- Grips a cylindrical camera body and carries it on a pivot. One cross screw must lock both the body's roll and the tilt. Datum: centre of the grip, z along the body.
- Body: 27 mm across, with two 1 mm rubber cords at z = ±2.2 in grooves with a 25.6 mm floor. Locked, the cords need 20 to 25% squeeze.
- The body is pushed in along z, from the rear towards +z, cords fitted.
- Pivot: M3 screw along x, 20.5 mm below the datum.
- Bracket: a centre lug 2.2 thick, and outer lugs whose inner faces lie 4.6 and 5.2 from the middle. Their crowns have a radius of 4.4 round the pivot; the floor is 6.1 below it.
- A nut 5.5 across flats pushes inward at the wider gap.
- Moment at the pivot: 0.19 N m.
- Outdoors and often wet, -10 to +60 C; 50,000 a year.

Everything hangs on the bore when the ring is shut. At 27.1 mm in its middle, and 27.14 mm over the cords after draft, it leaves 0.77 mm for a 1 mm cord, or 23% squeeze. Nylon could swell by 0.1 mm here in the rain, so I use PBT-GF30.

The ring is moulded along its bore, with a slide from each side for the panels and the pivot hole. The bore is drafted by 0.57 degrees from the middle outward, and each end opens to 27.7 mm. The body must go in from the rear (-z), where this lead-in is whole and the cords enter without being cut. At the front the four notches cut it away and leave square edges at 27.2 mm, which could nick cords that stand 27.6 mm across.

The band is 31.5 mm outside and 8.2 mm wide, with a 2.2 mm wall (1.7 mm under the panels), and clears the lugs by 1.0 mm. The legs are 3.4 mm thick and shut on the centre lug. That leaves 0.1 mm on one side and 0.7 mm on the other for opening. Their ends are round about the 3.2 mm pivot hole, so they swing 2.0 mm clear of the floor. Shallow panels, notches and small leg holes complete the outside.

CAD program (CadQuery, mm):

```python
"""Split ring."""

from math import radians, tan
import cadquery as cq

FACE_DRAFT = 0.5
PIVOT_HOLE = 3.2
CENTRE_LUG = 1.1
AXIS_H = 20.5
BODY_D, RING_D, RING_W = 27, 31.5, 8.2
RING_CHAMFER, RING_EDGE = 1, 0.3
RING_BORE, RING_LEAD = 27.1, 0.5  # with the legs shut on the centre lug
LEG_IN, LEG_OUT, LEG_FILLET = CENTRE_LUG, 4.5, 1
PANEL_REAR, PANEL_FRONT, PANEL_DEPTH, PANEL_SLOPE = -3.4, 2.7, 0.45, 0.15
TOP_PANEL_Y, SIDE_PANEL_Y, PANEL_CORNER, RIB_W = 9.1, (7.4, -13), (1.5, 1.8), 0.6
NOTCH_ANGLES, NOTCH_L, NOTCH_H, NOTCH_DEPTH = (60, 120, 240, 300), 2.6, 0.6, 0.5
LEG_HOLE_X, LEG_HOLE_D, LEG_SINK_D = 2.6, 1.5, 2.1
UPPER_HOLE_Y, UPPER_HOLE_DEPTH, LOWER_HOLE_DEPTH = -17.1, 2.5, 1.2


def make_panels():
    """What is sunk into the ring's band: one panel over the top, and a ribbed one on each side."""
    middle = (PANEL_REAR + PANEL_FRONT) / 2
    (dy, dz), rear, front = PANEL_CORNER, PANEL_REAR - 2 * PANEL_SLOPE, PANEL_FRONT + 2 * PANEL_SLOPE
    end = lambda y, way: [(y + way * dy, rear), (y, rear + dz), (y, front - dz), (y + way * dy, front)]
    band = turned([
        (RING_D - 2 * PANEL_DEPTH, PANEL_REAR + PANEL_SLOPE),
        (RING_D + 2 * PANEL_DEPTH, PANEL_REAR - PANEL_SLOPE),
        (RING_D + 2 * PANEL_DEPTH, PANEL_FRONT + PANEL_SLOPE),
        (RING_D - 2 * PANEL_DEPTH, PANEL_FRONT - PANEL_SLOPE),
    ])
    sides = (
        cq.Workplane("YZ")
        .polyline(end(SIDE_PANEL_Y[0], -1) + end(SIDE_PANEL_Y[1], 1)[::-1])
        .close()
        .extrude(RING_D, both=True)
        .cut(cq.Workplane("XY", origin=(0, 0, middle)).box(2 * RING_D, RING_D, RIB_W))
    )
    top = (
        cq.Workplane("YZ")
        .polyline([(RING_D, rear), (RING_D, front)] + end(TOP_PANEL_Y, 1)[::-1])
        .close()
        .extrude(RING_D, both=True)
    )
    return band.intersect(sides.union(top))


def ring_outline(radius):
    """The ring's disc with its legs, over the full width."""
    legs = cq.Workplane("XY", origin=(0, -AXIS_H / 2, 0)).box(2 * LEG_OUT, AXIS_H, RING_W)
    return (
        cq.Workplane("XY", origin=(0, 0, -RING_W / 2))
        .circle(radius)
        .extrude(RING_W)
        .union(legs)
        .edges("|Z")
        .filter(lambda e: -AXIS_H + 1 < e.Center().y < -1)  # where the legs meet the disc
        .fillet(LEG_FILLET)
    )


def turned(points):
    """A piece revolved from its section, given as (diameter, z)."""
    section = [(d / 2, z) for d, z in points]
    return cq.Workplane("XZ").polyline(section).close().revolve(360, (0, 0, 0), (0, 1, 0))


def cross_pin(diameter):
    """A cylinder on the pivot axis, as long as the legs are wide."""
    return cq.Workplane("YZ", origin=(-LEG_OUT, -AXIS_H, 0)).circle(diameter / 2).extrude(2 * LEG_OUT)


rim, half = RING_D / 2, RING_W / 2

# the chamfers run out at the legs
front_chamfer = turned([
    (2 * (rim - RING_CHAMFER), half), (2 * (rim + 2), half - RING_CHAMFER - 2), (2 * (rim + 2), half)
])
rear_chamfer = turned([
    (2 * (rim - RING_EDGE), -half), (2 * (rim + 2), -half), (2 * (rim + 2), RING_EDGE + 2 - half)
])
ring = (
    ring_outline(rim)
    .cut(front_chamfer)
    .cut(rear_chamfer)
    .cut(make_panels())
    .union(ring_outline(rim - RING_CHAMFER))
    .union(cross_pin(RING_W))
)

# Bore, drafted from its middle and with a lead-in at each end; slit and pivot hole
drafted = RING_BORE + RING_W * tan(radians(FACE_DRAFT))
side = [(drafted, half - RING_LEAD), (drafted + RING_LEAD, half), (0, half)]
ring = (
    ring.cut(turned([(RING_BORE, 0), *side, *[(d, -z) for d, z in reversed(side)]]))
    .cut(cq.Workplane("XY", origin=(0, -RING_D / 2, 0)).box(2 * LEG_IN, RING_D, RING_W))
    .cut(cross_pin(PIVOT_HOLE))
)

# Notches at the bore and holes in the legs
notch = cq.Workplane("XY", origin=(BODY_D / 2, 0, half - NOTCH_DEPTH)).box(
    2 * NOTCH_H, NOTCH_L, NOTCH_DEPTH, centered=(True, True, False)
)
for angle in NOTCH_ANGLES:
    ring = ring.cut(notch.rotate((0, 0, 0), (0, 0, 1), angle))

result = (
    ring.copyWorkplane(cq.Workplane("XY", origin=(0, 0, half)))
    .pushPoints([(LEG_HOLE_X, UPPER_HOLE_Y), (-LEG_HOLE_X, UPPER_HOLE_Y)])
    .cskHole(LEG_HOLE_D, LEG_SINK_D, 82, UPPER_HOLE_DEPTH)
    .pushPoints([(LEG_HOLE_X, -AXIS_H), (-LEG_HOLE_X, -AXIS_H)])
    .hole(LEG_HOLE_D, LOWER_HOLE_DEPTH)
)
```
